A belt conveyor's bed stops short of its side bars, because ribs under the belt run in the gap. This piece bridges from the three cross channels under the bed to a side bar, just outside the belt. One is used on each side, so 240 a year.

From the conveyor's middle, x across the belt and y along it: the belt's edge is at x 210 and the frame's side at x 250. The cross channels, 36 mm wide, lie at y -133, 0 and 133 and end at x 237. The bar's inner face is at x 238; its M4 threads are at x 244, y ±37 and ±160. Its top is level with the channels' tops.

Photocells stand on top, with M3 screws at x 226, 10 mm each side of y ±133. Their cable goes down at x 226, y -46, through a grommet for an 18 mm hole.

Each side carries 245 N, shared by at least two channels.

A flat strip is enough, laser cut from 1.5 mm stainless 304. It is spot welded to the cross channels, needs no paint beside a moving belt, and is screwed to the bar.

The strip runs from x 212, 2 mm outside the belt, to 249.5, and is 366 mm long.

With two channels sharing the load, each brings 123 N. Taken at the middle of the overlap, that acts 13.5 mm from the bar. Over the channel's 36 mm width it bends the sheet with about 120 MPa, below the 200 MPa or so at which 304 yields.

Four 4.5 mm holes match the bar. The photocells' four 3.4 mm holes lie over the outer channels, so their screws clamp both layers. The cable's hole is 18 mm.

The strip has no folds and no top side, so turned over it serves the other side too.

CAD program (build123d, mm):

```python
"""Bed wing. It ties the cross channels' ends to a side bar."""

from build123d import *

CLEAR = {3: 3.4, 4: 4.5, 5: 5.5, 6: 6.6, 8: 9}  # ISO 273 medium
SKIN, PLATE, BRACKET = 1.5, 3, 2  # sheet thicknesses
RAIL_EXIT_D = 18
WEB_X = 252
EYE_Y = 133
EYE_SCREWS = (226, 10)
BED_Y = 186
SIDE_BAR = (12, 30)
BED_SCREW_Y = (-160, -37, 37, 160)
SIDE_BAR_X = WEB_X - BRACKET - SIDE_BAR[0] / 2
BED_WAY = (226, -46)
WING_X = 212


def block(xs, ys, zs):
    """A box between the given faces."""
    return Solid.make_box(abs(xs[1] - xs[0]), abs(ys[1] - ys[0]), abs(zs[1] - zs[0]), Plane((min(xs), min(ys), min(zs))))


def pierce(places, d, deep=2 * PLATE):
    """Holes through the wall at each place, along its Z."""
    with Locations(*places):
        Cylinder(d / 2, 2 * deep, mode=Mode.SUBTRACT)


EYE_HOLES = [(sx * EYE_SCREWS[0], sy * EYE_Y + k * EYE_SCREWS[1]) for sx in (-1, 1) for sy in (-1, 1) for k in (-1, 1)]

with BuildPart() as wing:
    add(block((WING_X, WEB_X - BRACKET - 0.5), (2 * SKIN - BED_Y, BED_Y - 2 * SKIN), (-SKIN / 2, SKIN / 2)))
    pierce([Pos(SIDE_BAR_X, y) for y in BED_SCREW_Y], CLEAR[4])
    pierce([Pos(x, y) for x, y in EYE_HOLES if x > 0], CLEAR[3])
    pierce([Pos(*BED_WAY)], RAIL_EXIT_D)

result = wing.part
```
